Inside each shoulder of a two-arm robot, a toothed pulley must stand still while the motor's rotor turns below it. Design what holds it: two per robot, 600 a year.

Datum: motor axis, housing floor. The floor has a 26 mm recess 2.3 deep, M4 threads on a 42 mm circle at −105, 0 and 105°, and a 3 mm dowel on it at −50°. The pulley's 26 mm socket seats at z = 84.7; four M3 screws come down on a 19.5 mm circle at 45° and its quarters, with a 3 mm dowel hole at 0°.

The rotor's sleeve, bore 26.4, turns between z = 14 and 76. It must be guided as it is lowered in, as the magnets have only 0.6 mm of air gap. A sensor begins at radius 29. A 4 mm vacuum tube arrives along the floor from 128° and goes up to the pulley. The belt pulls 300 N sideways at z = 82 and twists with 12 N m.

A hollow post through the rotor is the only way from the floor to the pulley, and its bore can carry the vacuum tube. It is turned from 7075 bar, and its foot is then slotted and drilled on the mill.

The shaft is 25.96 mm in diameter, which fits the recess and the socket. It leaves 0.22 mm a side in the sleeve, well under the 0.6 mm air gap, so it guides the rotor in. The 12 mm bore leaves a 7 mm wall for the M3 threads and the dowel that takes the twist. Under 300 N the top bends 300 × 77³ / (3 × 71,700 × 21,300) = 0.03 mm.

The foot is 54 mm across, 2 mm inside the sensor, and 5 mm thick. A 2 mm pilot centres it in the floor. A slot 6 mm wide, up to z = 7, lets the tube in from 128°.

The model, in OpenSCAD:

```openscad
// Shoulder post. Stands through the rotor and holds the shoulder pulley still; the vacuum tube runs inside.

$fn = 96;
eps = 0.01;

CLEAR_M4 = 4.5;
PITCH_M3 = 0.5;
LEAD_IN = 0.5;
// dowel holes, and what comes off a spigot
PRESS = -0.02;
SLIP = 0.02;
PILOT_PLAY = 0.04;
ARM_LEAD_ANGLE = 128;
FLOOR_T = 7;
TURRET_Z = 494;
TURRET_FLOOR = TURRET_Z + FLOOR_T;
SHOULDER_POST_D = 26;
SHOULDER_POST_BORE = 12;
SHOULDER_POST_PCD = 19.5;
SHOULDER_POST_FOOT = 54;
FOOT_PCD = 42;
FOOT_ANGLES = [-105, 0, 105];
FOOT_DOWEL = -50;
POST_FOOT_T = 5;
POST_PILOT = 2;
FIRST_Z = 573;
HOSE_WAY = 6;
SHOULDER_PULLEY_Z = 4.2;
SHOULDER_PULLEY_SEAT = 8.5;

function polar(r, angle) = [r * cos(angle), r * sin(angle)];

// Points at the given angles.
function bolt_circle(pcd, angles) = [for (a = angles) polar(pcd / 2, a)];

// A point at distance c from p towards q.
function towards(p, q, c) =
    let (a = [p[0], p[1]], b = [q[0], q[1]]) a + c * (b - a) / norm(b - a);

// A turned profile of [r, z]; a third number breaks that corner.
function chamfered(profile) =
    let (n = len(profile))
    [for (k = [0 : n - 1])
        let (p = profile[k])
        each len(p) == 2
            ? [p]
            : [towards(p, profile[(k + n - 1) % n], p[2]),
               towards(p, profile[(k + 1) % n], p[2])]];

// Holes going down from z.
module drill(places, z, d, depth) {
    for (p = places)
        translate([p[0], p[1], z - depth])
            cylinder(d = d, h = depth + eps);
}

// A blind thread, with three pitches of room under the screw.
module tap(places, z, size, pitch, engaged) {
    drill(places, z, size, engaged + 3 * pitch + 0.4);
}

POST_TOP_ANGLES = [45, 135, 225, 315];

function post_profile(d, bore, foot, foot_t, length, pilot) =
    let (r = (d - PILOT_PLAY) / 2)
    [
        [bore / 2, -pilot, 0.3],
        [r, -pilot, LEAD_IN],
        [r, 0],
        [foot / 2, 0, 0.3],
        [foot / 2, foot_t, 0.4],
        [r, foot_t],
        [r, length, LEAD_IN],
        [bore / 2, length, 0.3]
    ];

SHOULDER_POST_L = FIRST_Z + SHOULDER_PULLEY_Z + SHOULDER_PULLEY_SEAT - TURRET_FLOOR;
SHOULDER_POST_PROFILE = post_profile(SHOULDER_POST_D, SHOULDER_POST_BORE, SHOULDER_POST_FOOT,
                                     POST_FOOT_T, SHOULDER_POST_L, POST_PILOT);
POST_SLOT_TOP = 7;

module post() {
    difference() {
        rotate_extrude($fn = 192)
            polygon(chamfered(SHOULDER_POST_PROFILE));

        rotate([0, 0, ARM_LEAD_ANGLE])
            translate([0, -HOSE_WAY / 2, -POST_PILOT - eps])
                cube([SHOULDER_POST_FOOT, HOSE_WAY, POST_SLOT_TOP + POST_PILOT + eps]);

        drill(bolt_circle(FOOT_PCD, FOOT_ANGLES), POST_FOOT_T, CLEAR_M4, POST_FOOT_T + eps);
        drill([polar(FOOT_PCD / 2, FOOT_DOWEL)], POST_FOOT_T, 3 + SLIP, POST_FOOT_T + eps);
        tap(bolt_circle(SHOULDER_POST_PCD, POST_TOP_ANGLES), SHOULDER_POST_L, 3, PITCH_M3, 6.5);
        drill([[SHOULDER_POST_PCD / 2, 0]], SHOULDER_POST_L, 3 + PRESS, 5.5);
    }
}

post();
```
